A toothed belt turns the hollow input shaft of the reducer that rolls a robot's forearm. Design the pulley on that shaft.

- Belt: HTD 5M, 9 mm wide, from a 20-tooth pulley that has a flange on the motor's side only. The step down must be 1.8:1.
- Shaft: Ø38, hollow for cables, 19 mm long from its free end to a Ø42 shoulder. Its wall is too thin for a keyway. It has two flats, 1 deep and 7 long, at 90° to each other, with their middles 15.2 from the free end.
- The belt runs over the first 10 mm from the free end, which is on the motor's side.
- Torque up to 4 N m in both directions, at up to 2,500 rpm, with frequent reversals.
- 300 a year.

Twenty teeth times 1.8 gives 36, so the toothed rim is Ø56.16. The pulley reverses all the time, so I make it of aluminium to keep its inertia low. The blank is turned and the HTD grooves are then milled.

The teeth are 10 wide for the 9 mm belt. The motor's pulley guides the belt on one side, so this one needs a flange only on the other: Ø61 and 1.5 thick.

Behind the flange a Ø50 hub runs on to the shoulder, which sets the belt's line without any measuring. The whole pulley is 19 long. A key is ruled out, so two M4 set screws at 90° bear on the flats, 15.2 from the end. At 4 N m the force at the shaft's surface is 4 / 0.019 = 210 N, and the flats keep the screws from slipping round. The hub's wall is 6 mm, enough for eight turns of thread.

CAD program (CadQuery, mm):

```python
"""Roll pulley."""

import math
import cadquery as cq

PLAY = 0.04                           # goes on the bore, so that it slides over the shaft
LEAD = 0.5                            # lead-in chamfer

J4_HUB = 38
BELT_PITCH = 5
ROLL_TEETH = 36
TEETH_WIDE, PULLEY_FLANGE = 10, 1.5
GROOVE_DEEP, GROOVE_ROOT, GROOVE_FLARE, GROOVE_TIP = 2.2, 1.6, 6, 0.5       # HTD 5M groove: depth, root radius, lean of its flanks, tip radius
SET_SCREW, SET_SCREW_Z, SET_SCREW_TURNS = 4, 15.2, (0, 90)
HUB, LONG = 50, 19
EDGE = 0.3

d = round(ROLL_TEETH * BELT_PITCH / math.pi - 1.14, 2)
back = TEETH_WIDE + PULLEY_FLANGE


def polar(radius, degrees):
    return radius * math.cos(math.radians(degrees)), radius * math.sin(math.radians(degrees))


def flank():
    """One side of the groove that lies on x: where its root radius ends, where its tip radius begins, its middle, and where that meets the rim."""
    way, across = cq.Vector(*polar(1, GROOVE_FLARE)), cq.Vector(*polar(1, GROOVE_FLARE + 90))
    foot = cq.Vector(d / 2 - GROOVE_DEEP + GROOVE_ROOT, 0) + across * GROOVE_ROOT
    start, reach = foot + across * GROOVE_TIP, d / 2 - GROOVE_TIP
    run = math.sqrt(reach ** 2 - start.dot(across) ** 2) - start.dot(way)
    centre = start + way * run
    middle = centre + (centre.normalized() - across).normalized() * GROOVE_TIP
    return [(p.x, p.y) for p in (foot, foot + way * run, middle, centre * (d / 2 / reach))]


# Teeth from z = 0, then the flange, then the hub with two set screws
wheel = (
    cq.Workplane("XY")
    .circle(d / 2).extrude(TEETH_WIDE)
    .edges("<Z").chamfer(EDGE)
    .faces(">Z").workplane()
    .circle(round(d + 5) / 2).extrude(PULLEY_FLANGE)
    .edges(">Z").chamfer(EDGE)
    .faces(">Z").workplane()
    .circle(HUB / 2).extrude(LONG - back)
    .edges(">Z").chamfer(LEAD)
    .faces(">Z").workplane()
    .hole(J4_HUB + PLAY)
    .edges(cq.selectors.RadiusNthSelector(0)).chamfer(EDGE)
)

set_screw_hole = cq.Workplane("YZ", origin=(0, 0, SET_SCREW_Z)).circle(SET_SCREW / 2).extrude(HUB / 2 + 0.5)
for turn in SET_SCREW_TURNS:
    wheel = wheel.cut(set_screw_hole.rotate((0, 0, 0), (0, 0, 1), turn))

foot, shoulder, tip, rim = flank()
groove = (
    cq.Workplane("XY")
    .moveTo(foot[0], -foot[1])
    .threePointArc((d / 2 - GROOVE_DEEP, 0), foot)
    .lineTo(*shoulder)
    .threePointArc(tip, rim)
    .lineTo(d / 2 + 1, rim[1])
    .lineTo(d / 2 + 1, -rim[1])
    .lineTo(rim[0], -rim[1])
    .threePointArc((tip[0], -tip[1]), (shoulder[0], -shoulder[1]))
    .close()
    .extrude(TEETH_WIDE)
    .val()
)
grooves = cq.Workplane("XY").newObject(
    [groove.rotate(cq.Vector(0, 0, 0), cq.Vector(0, 0, 1), 360 / ROLL_TEETH * k) for k in range(ROLL_TEETH)]
)

result = wheel.cut(grooves)
```
